- Closes the fuse compartment of a 10 kV cubicle, inside a locked kiosk.
- Datum: the cubicle's front plane, its centre line, at floor level; x to the right, y up.
- Opening: x = −415 to 290 mm, up to y = 1,315 mm.
- A sill flange 25 mm high stands 55 mm in front; the door swings over it, to 85°.
- Hinges: two weld-on lift-off hinges 1,000 mm apart, axis at x = −427 mm, 13.5 mm in front of the plane. Their pads are 13 mm wide and meet the door's side edge.
- Latch: M22 body with flats 20 mm apart, at x = 255, y = 900 mm, with 40 mm from door face to cam.
- An interlock tongue is welded inside at x = 267, y = 620 mm.
- An M6 earth stud is welded inside at x = −350, y = 663 mm; its braid bonds the door to the cubicle.
- A handle's knob reaches in to x = 327 mm.
- Hand force only; damp air.
- 300 a year.

The hinges set the depth. Their pads, centred on the axis, cover 7 to 20 mm in front of the plane, so the door is a tray 20 mm deep. Its front bend, 6 mm in outer radius, leaves the side edge flat only up to 14 mm. Each pad thus bears on 7 of its 13 mm, and is welded there along its back edge and ends, which is ample for the small load below.

It spans x = −419 to 305 mm and y = 40 to 1,330 mm, or 724 × 1,290 mm. This laps the opening by 4 mm at the hinges and 15 mm at the latch side and top, and stays 22 mm clear of the knob. The lower edge passes 15 mm over the sill flange. The gap below the door, 38 mm high over the sill's 2 mm sheet, stays open when it is shut. The locked kiosk doesn't cover this weakness while the handles are worked: its own door then stands open with the fuses live, and a rod or wire can be pushed in. The door can't close the gap itself, as it must swing over the sill flange. The designer of the cubicle's sill is therefore asked for a fixed strip of 2 mm sheet on it, 826 mm long to fit between its end flanges, and 2 mm behind the front plane. The door's back edges end at that plane, so it shuts clear of the strip. Across the opening the strip reaches up to y = 55 mm and laps the door by 15 mm. From there it runs on to the right side panel, 23 mm high, because the jamb beside the opening ends at y = 25 mm and a bent wire could pass under it. Without the strip the cubicle mustn't go live. The model below is only the bare leaf, without the hinges, interlock tongue and earth stud.

DC01 sheet, 2 mm thick, is laser-cut, folded on four sides and coated after hinges, tongue and earth stud are welded on, with the stud masked. The leaf weighs about 16 kg, so the hinges see a couple of only some 57 N.

The latch hole is 22.4 mm with flats 20.3 mm apart, which stop the latch body from turning.

The part in CadQuery (millimetres):

```python
"""Fuse door.

The origin is the middle of the door's face: x = -57, y = 685 from the brief's datum, and 20 in front of its plane.
x points right, y up and z out of the face.
"""

import cadquery as cq

BEND_R, CORNER_GAP = 4, 0.3  # of folded panels
SHEET = 2  # thickness of the door's sheet
INNER_DEPTH = 20
LATCH_D = 22
CUBICLE_W = 830
JAMB_LEFT = 290
FUSE_DOOR_TOP = 1330
KICK = 40
FUSE_DOOR = ((-CUBICLE_W / 2 - 4, JAMB_LEFT + 15), (KICK, FUSE_DOOR_TOP))
FUSE_LATCH = (JAMB_LEFT - 35, 900)


def folded(size, other, depth, t):
    """A channel along y, open toward -z, with its two flanges lengthened below the bends."""
    length = other - 2 * (t + BEND_R)
    base = cq.Workplane("XY", origin=(0, 0, -depth))
    upright = (True, True, False)
    outside = base.box(size, length, depth, centered=upright).edges("|Y and >Z").fillet(BEND_R + t)
    inside = base.box(size - 2 * t, length, depth - t, centered=upright).edges("|Y and >Z").fillet(BEND_R)
    flanges = (
        base.pushPoints([(-(size - t) / 2, 0), ((size - t) / 2, 0)])
        .rect(t, other - 2 * (t + CORNER_GAP))
        .extrude(depth - t - BEND_R - 1)
    )
    return outside.cut(inside).union(flanges)


def tray(w, h, depth, t):
    """A panel with its face on z = 0 and four flanges toward -z, which close at the corners behind a relief."""
    across = folded(h, w, depth, t).rotate((0, 0, 0), (0, 0, 1), 90)
    return folded(w, h, depth, t).union(across)


def latch_hole(u, v):
    plane = cq.Workplane("XY", origin=(u, v, 0))
    flats = plane.rect(2 * LATCH_D, LATCH_D - 1.7).extrude(INNER_DEPTH, both=True)
    return plane.circle((LATCH_D + 0.4) / 2).extrude(INNER_DEPTH, both=True).intersect(flats)


def middle(area):
    return tuple(sum(ends) / 2 for ends in area)


def extent(area):
    return tuple(b - a for a, b in area)


leaf = tray(*extent(FUSE_DOOR), INNER_DEPTH, SHEET)
leaf = leaf.cut(latch_hole(*(a - b for a, b in zip(FUSE_LATCH, middle(FUSE_DOOR)))))

result = leaf
```
